- The stiff inside of a foamed chair seat: it takes the sitter's weight from the foam to the frame.
- Measured from the frame's middle, x forward.
- It rests on two steel flats, 25.4 mm wide, centred at x 100 and x −80.
- M6 screws come up through the flats at (100, ±125) and (−80, ±95) and reach 8 mm above them. M8 screw tips stand 1.7 mm proud at (100, 0) and (−80, 0).
- Frame rails, 22.2 mm thick, run beside it, with axes at y ±141 where x is −133 and y ±192 where x is 184. The same tube crosses behind it, with its axis at x −157. At least 10 mm of foam must fit between core and tube all round.
- The seat's lip is at x 199. Four foam pads hang below at y ±75, from x −141 to −96 and −64 to 84, and are moulded in one with the top.
- 1,600 N anywhere between the flats. 3,000 a year.

Plywood is light and takes nuts, and foam bonds to it. With 1,600 N in the middle of the 180 mm span, a 9 mm sheet sees 72 N·m over 240 mm of net width, or 22 MPa, well within what beech plywood bears. It stays flat, so there is no press tool; the foam gives the seat its shape.

The outline follows the rails at 30 mm from their axes, which leaves 19 mm beside each tube for foam. The rear edge, at x −133, leaves 13 mm before the tube that crosses behind. At the front it runs 71 mm past the steel flat and ends 15 mm behind the lip, so the thighs are carried too. The upper edge there is rounded to 4 mm, and the corners to 25 mm.

Holes do the rest. Four of 8 mm take tee nuts for the M6 screws, and two of 10 mm clear the M8 tips. Eight of 14 mm let foam flow through to the pads. A router cuts, drills and rounds it all in one set-up.

The model, in CadQuery:

```python
"""Seat core. It runs on into the seat's nose, where its rounded edge bears the thighs."""

import cadquery as cq

TUBE_D = 22.225
RAIL_APEX, RAIL_CORNER = cq.Vector(302, 211), cq.Vector(-157, 137)  # in the rails' plane: a front and a rear point on the left rail's axis
MEMBER_T = 7.938
MEMBERS = {"front": (100, 125), "rear": (-80, 95)}  # a cross member's x and its seat screws' y
M8_HOLE = 10
CORE_T = 9
CORE_REAR = -133
CORE_FRONT = 184
CORE_INSET = 30
CORE_CORNER_R = 25
CORE_EDGE_R = 4
RIDGE_Y = 75
KEY_D, KEY_X = 14, (-110, -45, 10, 65)  # holes that feed the foam pads through the core
TEE_HOLE = 8
BAR_CLEAR = 1.5
BAR_Z = -TUBE_D / 2 - BAR_CLEAR  # underside of the steel flats; z is 0 at the rails' axes
CORE_Z = BAR_Z + MEMBER_T  # underside of the seat core
RAIL = (RAIL_APEX - RAIL_CORNER).normalized()


def rail_y(x):
    return RAIL_CORNER.y + (x - RAIL_CORNER.x) * RAIL.y / RAIL.x


def trapezoid(rear, rear_half, front, front_half):
    return [(rear, -rear_half), (front, -front_half), (front, front_half), (rear, rear_half)]


def between_rails(rear, front, inset):
    return rear, rail_y(rear) - inset, front, rail_y(front) - inset


def seat_screws(members=MEMBERS):
    return [(MEMBERS[m][0], side * MEMBERS[m][1]) for m in members for side in (-1, 1)]


def bar_screws(members=MEMBERS):
    return [(MEMBERS[m][0], 0) for m in members]


CORE_PLAN = trapezoid(*between_rails(CORE_REAR, CORE_FRONT, CORE_INSET))
KEYS = [(x, side * RIDGE_Y) for x in KEY_X for side in (-1, 1)]
CORE_HOLES = [(KEYS, KEY_D), (seat_screws(), TEE_HOLE), (bar_screws(), M8_HOLE)]  # the last clear the M8 screws' tips

core = (
    cq.Workplane("XY", origin=(0, 0, CORE_Z))
    .polyline(CORE_PLAN)
    .close()
    .extrude(CORE_T)
    .edges("|Z")
    .fillet(CORE_CORNER_R)
    .faces(">Z")
    .edges()
    .fillet(CORE_EDGE_R)
)
for places, d in CORE_HOLES:
    core = core.faces(">Z").workplane(origin=(0, 0, 0)).pushPoints(places).hole(d)

result = core
```
